If the height control of our pallet stacker fails, the carriage must end its travel against something solid. That is this part, one at the top of each mast post.

The post is a channel, open towards the truck's middle, with 90 mm between its flanges. In it runs a steel roller, 89.5 in diameter and 30 wide, with its outer face 2.5 mm from the channel's web. A 30 mm steel plate, screwed onto the posts, closes the top. Travel must end when the roller's axis is 58 mm below that plate.

With empty forks and the pump at its relief pressure, each roller presses up with 12 kN. This should happen rarely, since a switch stops the lift 10 mm earlier. Indoors; 400 a year.

The roller's crown is 44.75 mm above its axis, so 58 - 44.75 leaves 13.25 mm for the stop. It only has to be a solid block of that height, and I saw it from 40 x 25 S355 flat bar.

The 25 mm lies across the roller's 30 mm face, set so that its outer edge is level with the roller's and stays 2.5 mm off the web. The 40 mm runs between the flanges, with 25 mm free at each end. I weld the block to the plate before the plate goes onto the posts, and the free ends keep the beads clear of the flanges. The outer edge gets no bead, since 2.5 mm leaves no room for one.

Spread over 25 x 40 mm, 12 kN is 12 MPa into the plate. The roller touches along a line only, and a hard hit may press a shallow flat into the block. For a stop of last resort I accept that. A rubber buffer would need height that is not there.

The model, in build123d:

```python
"""Lift stop. Hangs in the channel; the upper mast roller ends against it.

z = 0 is the face that the roller meets; the top face is welded to the plate."""

from build123d import *

POST_TOP = 2178
STIFFENER_T = 25
STIFFENER_W = 40
LIFT = 1510
MAST_ROLLER_Z = (130, 610)
MAST_ROLLER_D = 89.5


def box(x0, x1, y0, y1, z0, z1, mode=Mode.ADD):
    with Locations(((x0 + x1) / 2, (y0 + y1) / 2, (z0 + z1) / 2)):
        Box(abs(x1 - x0), abs(y1 - y0), abs(z1 - z0), mode=mode)


LIFT_STOP_L = POST_TOP - (MAST_ROLLER_Z[1] + LIFT + MAST_ROLLER_D / 2)

with BuildPart() as p:
    box(-STIFFENER_T / 2, STIFFENER_T / 2, -STIFFENER_W / 2, STIFFENER_W / 2, 0, LIFT_STOP_L)

result = p.part
```
